An aiming camera has to look along the beam of a carbon dioxide laser. A coated disc of zinc selenide, here called the glass, 38.1 mm across and 3 thick, does this: it stands upright at 45° to the beam, lets the laser through from behind and reflects the camera's view off its front. Please design its holder.

The beam is about 8 mm thick and runs 50 mm above the bed. The glass's front face must contain the point where beam and camera axis cross; take the point on the bed below it as datum. Two M4 screws come up through the bed, 20 mm either side of the datum, in line with the glass. The holder stands inside a box, 70 by 83 mm within and 75 high, whose lid is held down by two M4 directly above the lower ones. The glass is glued in and never adjusted. Stray laser light strikes the holder. 160 a year.

The glass is never adjusted, so the holder can be one solid block that stands on the bed: 6061 flat bar, 63.5 by 12.7 mm, sawn a little long and milled square at both ends, to 75 mm high. Turned by 45° it takes up 54 mm each way, so the box goes over it. At the box's own height, its top takes the lid's screws. Its foot alone keeps the glass upright: a saw cut 0.1 mm out of square across the bar would tilt it by 0.45°.

The seat is milled from the front: 38.3 mm across and 9.35 deep, which is half the bar plus the glass. The glass's front face therefore lies in the bar's middle plane, in line with the screws and over the datum. A 34 mm hole behind leaves a 2 mm shoulder to glue against. At 45° the opening still passes the beam with more than 3 mm to spare at each side.

The M4 threads are 11 mm deep, in the middle of both ends. Black anodising takes up stray light.

The part in build123d (millimetres):

```python
"""Combiner holder, drawn lying on its back: y is the height above the bed, z points out of its front, and the datum lies at (0, 0, -THICK / 2)."""

from build123d import *

THICK = 12.7
PITCH = {3: 0.5, 4: 0.7, 5: 0.8, 6: 1, 8: 1.25, 10: 1.5, 12: 1.75, 14: 2, 16: 2}
BEAM_H = 50
TAP_DEPTH = {3: 8, 4: 11, 5: 12, 6: 12}
HOLDER = (63.5, 75)
HOLDER_SCREW = 20
COMBINER = (38.1, 3)
APERTURE, GLASS_SEAT = 34, (COMBINER[0] + 0.2, THICK / 2 + COMBINER[1])
WAYS = {"+X": ((0, 1, 0), (1, 0, 0)), "-X": ((0, -1, 0), (-1, 0, 0)), "+Y": ((-1, 0, 0), (0, 1, 0)),
        "-Y": ((1, 0, 0), (0, -1, 0)), "+Z": ((1, 0, 0), (0, 0, 1)), "-Z": ((1, 0, 0), (0, 0, -1))}


def facing(way, x=0, y=0, z=0, turn=0):
    """A place whose z points that way; on an upright face its y points up."""
    return Plane((x, y, z), *WAYS[way]).location * Rot(0, 0, turn)


def outline(points):
    """A face through (x, y) corners; a third number rounds that corner."""
    face = Face(Wire.make_polygon([p[:2] for p in points]))
    for x, y, *radius in points:
        if radius:
            face = face.fillet_2d(radius[0], [face.vertices().sort_by_distance((x, y, 0))[0]])
    return face


def bevelled(profile):
    """The (radius, z) corners of a turned profile; a third number chamfers that corner."""
    corners = []
    for k, (r, z, *size) in enumerate(profile):
        here, beside = Vector(r, z), (profile[k - 1], profile[(k + 1) % len(profile)])
        corners += [here + (Vector(*p[:2]) - here).normalized() * size[0] for p in beside] if size else [here]
    return [(p.X, p.Y) for p in corners]


def half_section(profile):
    return Plane.XZ * outline(bevelled(profile))


def blind_hole(d, depth, tapped=False):
    """A drilled hole down -z at each current place; under a thread the tap drill runs three pitches on."""
    core, end = (d - PITCH[d], depth + 3 * PITCH[d]) if tapped else (d, depth)
    step = [(d / 2, -depth), (core / 2, -depth)] if tapped else []
    add(Solid.revolve(half_section([(0, 0), (d / 2, 0), *step, (core / 2, -end), (0, -end - 0.3 * core)]), 360, Axis.Z), mode=Mode.SUBTRACT)


with BuildPart() as holder:
    with BuildSketch():
        Rectangle(*HOLDER, align=(Align.CENTER, Align.MIN))
    extrude(amount=-THICK)
    with Locations((0, BEAM_H)):
        CounterBoreHole(APERTURE / 2, GLASS_SEAT[0] / 2, GLASS_SEAT[1])
    with Locations(*[facing(way, x, y, -THICK / 2) for way, y in (("-Y", 0), ("+Y", HOLDER[1])) for x in (-HOLDER_SCREW, HOLDER_SCREW)]):
        blind_hole(4, TAP_DEPTH[4], tapped=True)

result = holder.part
```
